On a robot's slide, a cable chain ends some way above the slide plate and stands up from there in a loop. Please hold its end, and a small sensor box below it.

Datum: the column's axis at the plate's top face; x forward, y to the far side.
- Plate: 12 mm thick, far edge at y 122.5. Behind the chain its top is free from x -88 forward.
- Chain's end link: 55 mm wide, its back in the plane x = -14, M4 screws at y 108 and 139, z 150.
- Sensor box: 35 x 55 mm, 30 mm deep, its back in the same plane, M4 threads at y 123.5, z 20 and 60.

When the slide hits its end stop, the chain pushes forward or back with 25 N, 335 mm above the plate. 150 a year.

Link and box share one plane, so an angle does the job: a flat upright with its front at x -14, and a foot. The foot runs backward, since chain and box fill the space in front.

I make it from 4 mm S235, laser-cut and bent once. It is 56 mm wide, to back the whole link, and 165 mm high. The link's screws go into M4 threads in the sheet, one diameter deep; the box is screwed on from behind through clearance holes.

The weakest section is at the foot's front screw, when the chain pushes back: 25 x 335 / 137 = 61 N/mm². Foot and upright together let the top give about 2.3 mm in such a stop, which a chain does not mind. The foot is 72 mm long and has two M4 screws in line over the plate, while its far part overhangs the plate's edge to stay as wide as the upright.

CAD program (build123d, mm):

```python
"""Chain upright."""

from itertools import product as combinations
from build123d import *

UP = (0, 0, 1)
BACK = (-1, 0, 0)
ON_BASE = (Align.CENTER, Align.CENTER, Align.MIN)


def both(size):
    return -size, size


def grid(*axes):
    """Every point that the x, y and z values give."""
    return list(combinations(*[a if isinstance(a, (list, tuple)) else [a] for a in axes]))


CLEAR = {3: 3.4, 4: 4.5, 5: 5.5, 6: 6.6, 8: 9}
FOOT_T = 19
POST_H = 286
HEAD_T = 12
SUPPORT_H = 120
SEAT_T = 8
SUPPORT_Z = FOOT_T + POST_H + HEAD_T
SEAT_Z = SUPPORT_Z + SUPPORT_H
BEAM_H = 70
BEAM_Z = SEAT_Z + SEAT_T + BEAM_H / 2
BEAM_TOP = BEAM_Z + BEAM_H / 2
PROFILE_W = 40
PROFILE_H = 80
BLOCK = {20: dict(w=44, h=30, l=77.5, steel=50.5, holes=(36, 32)), 15: dict(w=34, h=28, l=61.4, steel=39.4, holes=(26, 26))}
CROSS_Y = 1000
CROSS_W = 245
CARRIAGE_T = 25
CROSS_BOTTOM = BEAM_TOP + BLOCK[20]["h"] + CARRIAGE_T
CROSS_TOP = CROSS_BOTTOM + PROFILE_H
PROFILE_Y = (CROSS_W - PROFILE_W) / 2
X_CHAIN = (55, 30, 33, 60)
CHAIN_SIDE = 5
CHAIN_END = 30
X_CHAIN_Y = 123.5
X_CHAIN_END = 825
SLIDE_T = 12
SLIDE = Vector(130, CROSS_Y, CROSS_TOP + BLOCK[15]["h"] + SLIDE_T)
UPRIGHT_X, UPRIGHT_HEEL, UPRIGHT_T, UPRIGHT_SCREWS = -14, -86, 4, grid((-77, -50), PROFILE_Y, 0)  # with the slide pressed home the chain's legs are still two bend radii apart
JUNCTION = (35, 55, 30, 40)


def facing(points, way, origin=(0, 0, 0), across=None):
    """Places at these points whose z axis points that way."""
    return [Plane(origin=Vector(origin) + Vector(p), x_dir=across, z_dir=way).location for p in points]


def boss(points, way, d, length, mode=Mode.ADD):
    with Locations(*facing(points, way)):
        Cylinder(d / 2, length, align=ON_BASE, mode=mode)


def drill(points, way, d, depth):
    boss(points, way, d, depth, Mode.SUBTRACT)


def outline(points, radius=0):
    with BuildSketch() as sketch:
        Polygon(*points, align=None)
        if radius:
            fillet(sketch.vertices(), radius)
    face = sketch.sketch.face()
    return face if face.normal_at().Z > 0 else -face


def bent(points, t, r):
    """The section of sheet that lies to the left of this line, bent with inner radius r."""
    line = [Vector(p) for p in points]
    ways = [(b - a).normalized() for a, b in zip(line, line[1:])]
    lefts = [Vector(-w.Y, w.X) for w in ways]
    other = [p + (a + b) * (t / (1 + a.dot(b))) for p, a, b in zip(line, lefts[:1] + lefts, lefts + lefts[-1:])]
    with BuildSketch() as sketch:
        add(outline([(p.X, p.Y) for p in line + other[::-1]]))
        for k in range(1, len(line) - 1):
            turns_left = ways[k - 1].cross(ways[k]).Z > 0
            for corner, radius in ((line[k], r + t * turns_left), (other[k], r + t * (not turns_left))):
                fillet(sketch.vertices().sort_by_distance(corner)[0], radius)
    return sketch.sketch


def prism(section, axis, span, mode=Mode.ADD):
    """Extrudes a section along X (drawn in y, z), Y (drawn in x, z) or Z."""
    plane = {"X": Plane.YZ.offset(min(span)), "Y": Plane.XZ.offset(-max(span)), "Z": Plane.XY.offset(min(span))}[axis]
    extrude(plane * section, abs(span[1] - span[0]), dir=plane.z_dir, mode=mode)


def chain_screws(size):
    """Across the end link of a chain."""
    return both(size[0] / 2 - CHAIN_SIDE - 7)


UPRIGHT_HOLES = grid(UPRIGHT_X, [X_CHAIN_Y + y for y in chain_screws(X_CHAIN)], X_CHAIN_END + CHAIN_END / 2 - SLIDE.Z)
JUNCTION_SCREWS = grid(UPRIGHT_X, X_CHAIN_Y, [JUNCTION[3] + z for z in both(20)])

with BuildPart() as upright:
    prism(bent([(UPRIGHT_HEEL, 0), (UPRIGHT_X, 0), (UPRIGHT_X, X_CHAIN_END + CHAIN_END - SLIDE.Z)], UPRIGHT_T, UPRIGHT_T), "Y", (X_CHAIN_Y - X_CHAIN[0] / 2 - 1, X_CHAIN_Y + X_CHAIN[0] / 2))
    drill(UPRIGHT_SCREWS, UP, CLEAR[4], UPRIGHT_T)
    drill(UPRIGHT_HOLES, BACK, 4, UPRIGHT_T)
    drill(JUNCTION_SCREWS, BACK, CLEAR[4], UPRIGHT_T)

result = upright.part
```
